- Holds a driven hub up against the shoulder of an actuator shaft, in a robot's neck and arms.
- The hub's face has a hexagon socket, 12 across flats and 13.9 across corners. The shaft's end lies 0.5 below that face and is tapped M6.
- The screw is an M6 with a countersunk head, 13.4 across, and must end flush.
- In the tightest place the part sits in a slot 17 wide.
- Load: the screw's tightening force, and in an arm about 250 N from the limb's weight and a guest's pull.
- 30 a year, all alike.

The washer has to bridge the open socket and bear on the hub around it. At 16 across it reaches past the hexagon's corners by 1 mm and still enters the 17 slot. With its edges broken by 0.3, about 60 mm² of it rests on the hub, so the 250 N pull adds only 4 MPa to the tightening pressure.

It is 4 thick because the countersink for the M6 head is 3.45 deep; what is left is a short cylindrical bore of 6.6. The shaft ends below the hub's face, so the screw pulls on the hub and not on the shaft's own tip.

C45 bar, turned and countersunk on the lathe, suits a plain round part. Both faces have the same outside chamfer.

The model, in build123d:

```python
"""Small washer."""

from collections import namedtuple
from functools import cache
from build123d import *

CLEARANCE = {3: 3.4, 4: 4.5, 5: 5.5, 6: 6.6, 8: 9, 10: 11, 12: 13.5}
SUNK_HEAD = 2.24  # ISO 10642, times the thread
LEAD_IN = 0.3


def turned(profile):
    """A part turned about Z from its half section (radius, z)."""
    with BuildPart() as part:
        with BuildSketch(Plane.XZ):
            with BuildLine():
                Polyline(*profile, close=True)
            make_face()
        revolve(axis=Axis.Z)
    return part.part


Vane = namedtuple("Vane", "od bore hub journal bearing bearing_od bearing_w cap register recess circle af hub_t screw washer blade key pin channel cord groove port sensor ears")
LARGE = Vane(78, 56, 29, 25, "HK2516", 32, 16, 12, 59, 1, 68, 19, 12, 8, 32, 8, 8, 6, 3, 5, 6.5, 50, 46, 54)
SMALL = Vane(58, 38, 20, 17, "HK1712", 23, 12, 14, 41, 4, 48, 12, 14, 6, 16, 6, 6.5, 4, 2, 3, 4, 65, 36, 29.5)
WASHER_T = {LARGE: 5, SMALL: 4}


def washer_profile(v):
    r, t, bore, sink = v.washer / 2, WASHER_T[v], CLEARANCE[v.screw] / 2, round(SUNK_HEAD * v.screw + 0.1, 1) / 2
    return [(r - LEAD_IN, 0), (r, LEAD_IN), (r, t - LEAD_IN), (r - LEAD_IN, t)], [(sink, t), (bore, t - sink + bore), (bore, 0)]


@cache
def make_small_washer():
    return turned(sum(washer_profile(SMALL), []))


result = make_small_washer()
```
